This is the floor of a small warehouse robot, on which its frame is built; 400 are needed a year. Measured from the floor midway between the driven wheels (x forward), two 170 mm wheels run with inner faces at y ±182 and hubs reaching in to ±173. Their carriages, 106 x 34 mm in plan about y ±146, rise to z 148. Front castors bolt up against z 68 at (164, ±101), each with four M6 on a 44 mm square, and trail 14 mm. Rear castor brackets meet the underside at z 123. Side plates, 4 mm thick, stand on it at y ±167, from x -156 to 156. Ballast hangs below on M6 and M8 bolts, and electrics stand on top behind x 80. One castor may take 725 N. Nothing may reach beyond 290 mm from the origin in plan. The frame is welded by hand.

The two heights, 68 and 123 mm, call for a step, and one folded sheet gives it without a seam. I use 4 mm S235, laser cut and bent twice to a Z: apron top at z 72, riser at x 80 to 84, deck top at z 127.

With a front castor trailing inboard, the far side plate still takes 174 N, 246 mm from the castor's inner bolts. On about 120 mm of apron, less two 8 mm holes, that is 154 MPa, below the 235 MPa yield.

The sides are cut back to y ±172 beside the wheels, and the apron's edge stays 9 mm ahead of the tyre. Notches 109 mm long let the carriages through with 1.5 mm to spare. Slots 0.4 mm wider and longer than their tabs place most of the welded parts without a fixture for each. Pilot holes centre the weld nuts, so bolts go in from one side. Small holes for the electrics are drilled and tapped.

The part in CadQuery (millimetres):

```python
"""Base plate."""

from math import cos, radians, sin, sqrt
import cadquery as cq

RIGHT, LEFT = -1, 1
SIDES = (RIGHT, LEFT)
PLATE = 4
CLEAR = {3: 3.4, 4: 4.5, 5: 5.5, 6: 6.6, 8: 9}  # clearance holes, ISO 273
TAB_PLAY = 0.4
WELD_NUT = {6: (11, 5, 8), 8: (14, 6.5, 10.5)}  # DIN 929: across flats, height, hole for its pilot
DECK, APRON, RISER_X = 127, 72, 84
NOSE_X, NOSE_R, FLANK_ANGLE, FLANK_AT = 230, 110, 60, 244  # the flank's normal, and its distance from the origin
TAIL_X, TAIL_R, TAIL_CENTRE = -255, 240, -25
WAIST_Y, RECESS_FRONT, RECESS_REAR, EAR_R = 172, 94, -109, 12
SIDE_Y = 167
SIDE_TABS, SIDE_TAB_W = (-141, 128), 16
BRACKET_SCREW_X, NOSE_HOLES = 182, [(0, side * 28) for side in SIDES]
BRACKET_SCREWS = [(BRACKET_SCREW_X, y) for _, y in NOSE_HOLES]
CORNER_BOLTS = ((115, 195), (174, 163))
REAR_BOLTS = ((-130, 199), (-182, 158))
NOSE_BOLT = (214, 0)
CASTOR_XS = (164, -173)
CASTOR_Y = 101
CASTOR_HOLES = 44
STIRRUP_W = 82
CASTORS = [(x, side * CASTOR_Y) for x in CASTOR_XS for side in SIDES]
CASTOR_BOLTS = [(x + i * CASTOR_HOLES / 2, y + j * CASTOR_HOLES / 2) for x, y in CASTORS for i in (-1, 1) for j in (-1, 1)]
SHAFT_X = 36
SHAFT_Y = 146
CARRIAGE_R = 17
CARRIAGE_ROOM = 1.5
CAGE_L = 120
CAGE_TAB_Y = 119
TAB_W = 12


def polar(r, angle):
    return r * cos(radians(angle)), r * sin(radians(angle))


def fore_and_aft(x, y):
    """Four places: ahead of and behind each wheel's axle."""
    return [(way * x, side * y) for side in SIDES for way in (-1, 1)]


STAND_XS = (-90, 69)
STAND_YS = (33, 126)
STAND_SCREW_YS = (STAND_YS[0] - 11, STAND_YS[1] + 11)
STAND_SCREWS = [(x - way * 8.5, y) for x, way in zip(STAND_XS, (-1, 1)) for y in STAND_SCREW_YS]
BOARD_AT = (-16, 80)
BRIDGE_X = 43
PANEL_X = -226
LARGE_HOLE, KEY_NOTCH = 22.3, (3.2, 24.1)  # IEC 60947-5-1: the notch's width, and the size over hole and notch
PANEL_SCREWS = [(PANEL_X + 19, side * 24) for side in SIDES]
GUARD_XS = (-252, -186)
GUARD_Y = 72
MAIN_RELAY_AT, STOP_RELAY_AT = (-70, -121), (-26, -121)
BRAKE_AT, PRECHARGE_AT, DIODE_AT = (34, -90), (-134, -86), (-134, 42)
HS50, HS25 = (49.1, 72.5, 39.7, 21.4), (27.3, 51, 18.3, 19.8)  # length of the housing and over the tags, and the pitches of the two holes
DIODE_PITCH = 30.2
P_CLIP_EYE = 8.5
LOOM_D, THIN_D = 10, 5
DECK_CLIPS = ((-120, -48, LOOM_D, 90), (BOARD_AT[0], -26, LOOM_D, 0), (22, -44, THIN_D, -90), (-142, 76, THIN_D, 90))  # x, y, bore, and where the eye points
CLIP_SCREWS = [(x + dx, y + dy) for x, y, d, turn in DECK_CLIPS for dx, dy in [polar(d / 2 + P_CLIP_EYE, turn)]]
RESISTOR_SCREWS = [(x + way * size[2] / 2, y + way * size[3] / 2) for (x, y), size in ((BRAKE_AT, HS50), (PRECHARGE_AT, HS25)) for way in (-1, 1)]
DIODE_SCREWS = [(DIODE_AT[0] + way * DIODE_PITCH / 2, DIODE_AT[1]) for way in (-1, 1)]
DECK_TAPS = {3: RESISTOR_SCREWS, 4: DIODE_SCREWS, 5: [MAIN_RELAY_AT, STOP_RELAY_AT, *CLIP_SCREWS]}
WHEEL_SOCKETS = {side: (BOARD_AT[0] + side * BRIDGE_X, -20) for side in SIDES}
EARTH_SCREW, APRON_STUD, DECK_STUD = (60, -12), (108, 0), (55, 67)  # the studs are spare bolts, which hold nothing on the bare chassis
BALLAST_NUTS = [(x, side * y) for bolts in (CORNER_BOLTS, REAR_BOLTS) for side in SIDES for x, y in bolts]
TOP_NUTS = [*CASTOR_BOLTS[:8], NOSE_BOLT, APRON_STUD]
UNDER_NUTS = [*STAND_SCREWS, EARTH_SCREW, DECK_STUD]  # under the deck, for what stands on it


def on_flank(x):
    """The y of the apron's slanted flank at x."""
    return (FLANK_AT - x * cos(radians(FLANK_ANGLE))) / sin(radians(FLANK_ANGLE))


def on_tail(x):
    """The y of the tail's arc at x."""
    return sqrt(TAIL_R**2 - (x - TAIL_CENTRE) ** 2)


# the folded sheet, bent at an inside radius of its thickness
sheet = (
    cq.Workplane("XZ")
    .moveTo(NOSE_X, APRON)
    .lineTo(RISER_X + PLATE, APRON)
    .tangentArcPoint((RISER_X, APRON + PLATE), relative=False)
    .lineTo(RISER_X, DECK - 2 * PLATE)
    .tangentArcPoint((RISER_X - 2 * PLATE, DECK), relative=False)
    .lineTo(TAIL_X, DECK)
    .lineTo(TAIL_X, DECK - PLATE)
    .lineTo(RISER_X - 2 * PLATE, DECK - PLATE)
    .tangentArcPoint((RISER_X - PLATE, DECK - 2 * PLATE), relative=False)
    .lineTo(RISER_X - PLATE, APRON + PLATE)
    .tangentArcPoint((RISER_X + PLATE, APRON - PLATE), relative=False)
    .lineTo(NOSE_X, APRON - PLATE)
    .close()
    .extrude(TAIL_R, both=True)
)

# the outline in plan
tail_mid = (TAIL_X + RECESS_REAR) / 2
plan = (
    cq.Workplane("XY")
    .moveTo(TAIL_X, on_tail(TAIL_X))
    .threePointArc((tail_mid, on_tail(tail_mid)), (RECESS_REAR, on_tail(RECESS_REAR)))
    .lineTo(RECESS_REAR, WAIST_Y)
    .lineTo(RECESS_FRONT, WAIST_Y)
    .lineTo(RECESS_FRONT, on_flank(RECESS_FRONT))
    .lineTo(NOSE_X, on_flank(NOSE_X))
    .lineTo(NOSE_X, -on_flank(NOSE_X))
    .lineTo(RECESS_FRONT, -on_flank(RECESS_FRONT))
    .lineTo(RECESS_FRONT, -WAIST_Y)
    .lineTo(RECESS_REAR, -WAIST_Y)
    .lineTo(RECESS_REAR, -on_tail(RECESS_REAR))
    .threePointArc((tail_mid, -on_tail(tail_mid)), (TAIL_X, -on_tail(TAIL_X)))
    .close()
    .extrude(DECK)
)
plan = plan.edges("|Z").filter(lambda e: abs(abs(e.Center().y) - WAIST_Y) < 0.1).fillet(2)
plan = plan.edges("|Z").filter(lambda e: abs(e.Center().y) > 200).fillet(EAR_R)
plan = plan.edges("|Z and (<X or >X)").fillet(NOSE_R)

# slots for the tabs
side_tabs = [(x, side * SIDE_Y) for x in SIDE_TABS for side in SIDES]
guard_tabs = [(sum(GUARD_XS) / 2, side * GUARD_Y) for side in SIDES]
stirrup_tabs = [(x, y + way * (STIRRUP_W - PLATE) / 2) for x, y in CASTORS[2:] for way in (-1, 1)]
plan = (
    plan.pushPoints(side_tabs + guard_tabs)
    .rect(SIDE_TAB_W + TAB_PLAY, PLATE + TAB_PLAY)
    .cutBlind(DECK)
    .pushPoints(fore_and_aft((CAGE_L - PLATE) / 2, CAGE_TAB_Y))
    .rect(PLATE + TAB_PLAY, TAB_W + TAB_PLAY)
    .cutBlind(DECK)
    .pushPoints(stirrup_tabs)
    .rect(TAB_W + TAB_PLAY, PLATE + TAB_PLAY)
    .cutBlind(DECK)
)

room = CARRIAGE_R + CARRIAGE_ROOM
carriages = (  # the carriages reach through the deck
    cq.Workplane("XY")
    .pushPoints([(0, side * (SHAFT_Y + room)) for side in SIDES])
    .rect(2 * (SHAFT_X + room), 4 * room)
    .extrude(DECK)
    .edges("|Z")
    .fillet(room)
)
plan = plan.cut(carriages)

for size, places in DECK_TAPS.items():
    plan = plan.pushPoints(places).circle(size / 2).cutBlind(DECK)
plan = (
    plan.pushPoints([*BRACKET_SCREWS, *PANEL_SCREWS])
    .circle(CLEAR[6] / 2)
    .cutBlind(DECK)
    .pushPoints(BALLAST_NUTS)
    .circle(WELD_NUT[8][2] / 2)
    .cutBlind(DECK)
    .pushPoints([*TOP_NUTS, *UNDER_NUTS])
    .circle(WELD_NUT[6][2] / 2)
    .cutBlind(DECK)
)

# keyed holes for parts of 22 mm; the notches, toward each other, take their keys
notch = KEY_NOTCH[1] - LARGE_HOLE / 2
plan = (
    plan.pushPoints(list(WHEEL_SOCKETS.values()))
    .circle(LARGE_HOLE / 2)
    .cutBlind(DECK)
    .pushPoints([(x - side * notch / 2, y) for side, (x, y) in WHEEL_SOCKETS.items()])
    .rect(notch, KEY_NOTCH[0])
    .cutBlind(DECK)
)

result = sheet.intersect(plan)
```
